To open a hammer mill, one person pulls its 330 kg door outward by 12 degrees and then walks it 2,000 mm along a rail in an 800 mm aisle, often in gloves, and needs a hold all along the door. The handle runs between two plain end plates 1,560 mm apart, each rounded to a radius of 28 mm about the handle's axis, which lies 52 mm in front of the door's face. The pull is limited to 300 N and may act anywhere along it; 20 mills with two doors each take 40 handles a year.

A grip is wanted wherever the person stands while the door rolls past, so the handle is a single bar over the full 1,560 mm. It is round tube of S235, 42.4 x 3.2 mm, sawn to length, welded between the end plates and painted with the door.

The diameter is a compromise between stiffness and room for the fingers. With the axis 52 mm from the door, only 52 - 21.2 = 31 mm would stay free behind the tube. That is about 19 mm short of the 50 mm that a hand in a work glove wants, so the knuckles would rub or jam against the door. The designer of the end plates is therefore asked to make them 20 mm longer, to hold the handle's axis 72 mm from the door's face. That leaves 72 - 21.2 = 51 mm and takes 20 mm more of the aisle; the tube is the same for either length. Its diameter also leaves 6.8 mm of each end plate showing all round, enough for a fillet weld. The model below has only the tube; the end plates are pieces of their own.

A pull of 300 N at the middle gives 300 x 1,560 / 4 = 117 N·m. Divided by the tube's modulus of 3,590 mm³, that is 33 MPa, and the tube bends by about 1.5 mm even if its ends are taken as free to turn. No support is needed in the middle, where it would get in the way of the hand.

The plates cover the tube's open ends, so it needs no plugs.

CAD program (build123d, mm):

```python
"""Door handle."""

from build123d import *

WALL_X = 790
PLATE_T = 10
HANDLE_D = 42.4
HANDLE_WALL = 3.2


def holes(points, d):
    """Round holes in the sketch that is open."""
    with Locations(*points):
        Circle(d / 2, mode=Mode.SUBTRACT)


outside = HANDLE_D
bore = HANDLE_D - 2 * HANDLE_WALL
length = 2 * (WALL_X - PLATE_T)
edge = 0

with BuildPart() as tube:
    with BuildSketch():
        Circle(outside / 2)
        holes([(0, 0)], bore)
    extrude(amount=length)
    if edge:
        chamfer(tube.edges().filter_by(GeomType.CIRCLE), edge)

result = tube.part
```
